Skin electrode for picking up muscle signals. Each arm has two pickups with two electrodes each, so we need 400 a year.

The electrode sits in a red resin disc, 4.5 mm thick, through a 2.4 mm hole; its neighbour is 11.5 mm away, centre to centre. Directly behind the disc lies a circuit board, 0.8 mm thick, with a 2.2 mm hole. An M2 nut, 1.6 mm high, bears on the board's pad there and must take the signal from your part. Behind the board there are 3.3 mm of room, later filled with resin.

The skin side is pressed on the arm all day, in sweat, and gets wiped with disinfectant. It must touch reliably when the muscle moves, and must not cut or mark the skin.

One turned piece is electrode, screw and conductor together, so there is no wire to solder to the skin side. It is stainless 316, passivated, because it lies in sweat all day.

The head is 4.6 mm across, which covers the 2.4 mm hole by 1.1 mm all round and leaves 6.9 mm between the two heads. It stands 2.2 mm out of the disc, so it presses into the skin and keeps touching as the muscle moves. Its top is a dome, so that no sharp edge meets the skin. Three straight cones would meet in ridges of about 150°, 144° and 162° round a blunt point, and these can mark skin that is pressed on them all day. So the head is rounded to a radius of 2 mm, which runs without a ridge from its side into a flat 0.6 mm across in the middle. It is polished before it is passivated.

The M2 shank is 7.5 mm long. Disc, board and nut take 4.5 + 0.8 + 1.6 = 6.9 mm, so the thread fills the nut and shows 0.6 mm beyond it. Its end lies 2.2 mm behind the board, within the 3.3 mm of room. A 0.25 mm chamfer starts the nut.

The part in build123d (millimetres):

```python
"""Contact."""

from build123d import *

def corners(profile):
    """(radius, z) corners of a profile given as (diameter, z) or (diameter, z, chamfer)."""
    points, out = [Vector(p[0] / 2, p[1]) for p in profile], []
    for k, (row, p) in enumerate(zip(profile, points)):
        near = (points[k - 1], points[(k + 1) % len(points)])
        out += [p + (q - p).normalized() * row[2] for q in near] if len(row) > 2 else [p]
    return [(p.X, p.Y) for p in out]


def half_section(profile):
    return Face(Wire.make_polygon([(r, 0, z) for r, z in corners(profile)]))


CONTACT = [(0, -7.5), (2, -7.5, 0.25), (2, 0), (4.6, 0), (4.6, 2.2), (0, 2.2)]
DOME_R = 2  # polished: it lies on the skin all day
profile = CONTACT

with BuildPart() as part:
    revolve(half_section(profile), Axis.Z)
    fillet(part.edges().group_by(Axis.Z)[-1], DOME_R)

result = part.part
```
